Inside a small mains motor, each end of the coil must be joined to a supply lead. One terminal does this at each end; 600,000 are needed a year.

Requirements, measured from the top of the plastic block that holds it:
- Fits a pocket 1.1 × 0.5 mm and 2.0 mm deep, pushed in from above before the coil is wound, and stays there by itself.
- Takes a coil end, a skein about 0.3 mm thick, wound on by machine and dip-soldered.
- Takes the tinned strands of an AWG18 lead, 1.2 mm across. The lead rises from below in an open slot 2.6 mm wide, 2.5 mm to one side of the pocket's centre and 0.8 mm in front of it.
- A pull on the lead acts downward and must not loosen the terminal. A ribbed guide below the terminal grips the lead as its strain relief.
- An earthed steel cover lies 6.3 mm above the block; keep 2.5 mm from it.
- Carries 13.5 mA at 220 V.

The current is tiny, so handling and soldering set the sizes. The terminal is one flat blank of 0.5 mm brass, pierced and blanked in a progressive die, then tinned. It has no bends.

The stem fills the pocket. Barbs stand out 0.15 mm a side, tapered so that they slide in and bite on the way out.

Above the block the stem continues as a post 3.7 mm high, which leaves 2.6 mm to the cover. Its top 1.3 mm stands clear of the side arm and takes the coil end.

The arm carries a 1.4 mm eye, 2.2 mm from the post's centre, for the 1.2 mm strands. There is 0.5 mm of brass round the eye. The arm's lower edge rests on the block beside the post, so a downward pull on the lead cannot drive the terminal in. The eye overhangs the lead's slot by about 1 mm, so the pull also tries to tilt the terminal, which the stem resists in its close pocket, as the guide below takes the hard pulls.

The model, in OpenSCAD:

```openscad
// Terminal. A post for the coil's end, with an eye beside it for the lead; z = 0 is the top of the terminal block.

$fn = 96;

TAG_T = 0.5;
TAG_W = 2.4;
TAG_REACH = 2.2;
TAG_EYE_D = 1.4;  // the eye passes the tinned strands of an AWG18 lead
POST_H = 3.7;
STEM_W = 1.1;
STEM_L = 2.0;
BARB = 0.15;

BARB_H = 1.0;
BARB_ANGLE = 75;

module rounded_rectangle(size, r) {
    offset(r = r)
        translate([r, r])
            square([size[0] - 2 * r, size[1] - 2 * r]);
}

module barbs() {
    top = STEM_W / 2 + BARB;
    bottom = top - BARB_H / tan(BARB_ANGLE);
    translate([0, -STEM_L / 2])
        polygon([
            [-bottom, -BARB_H / 2],
            [bottom, -BARB_H / 2],
            [top, BARB_H / 2],
            [-top, BARB_H / 2]
        ]);
}

module profile() {
    difference() {
        union() {
            translate([-STEM_W / 2, -STEM_L])
                rounded_rectangle([STEM_W, POST_H + STEM_L], 0.3);
            barbs();  // barbs that bite into the plastic block
            rounded_rectangle([TAG_REACH + TAG_W / 2, TAG_W], 0.5);
        }
        translate([TAG_REACH, TAG_W / 2])
            circle(d = TAG_EYE_D);
    }
}

rotate([90, 0, 90])
    linear_extrude(height = TAG_T, center = true)
        profile();
```
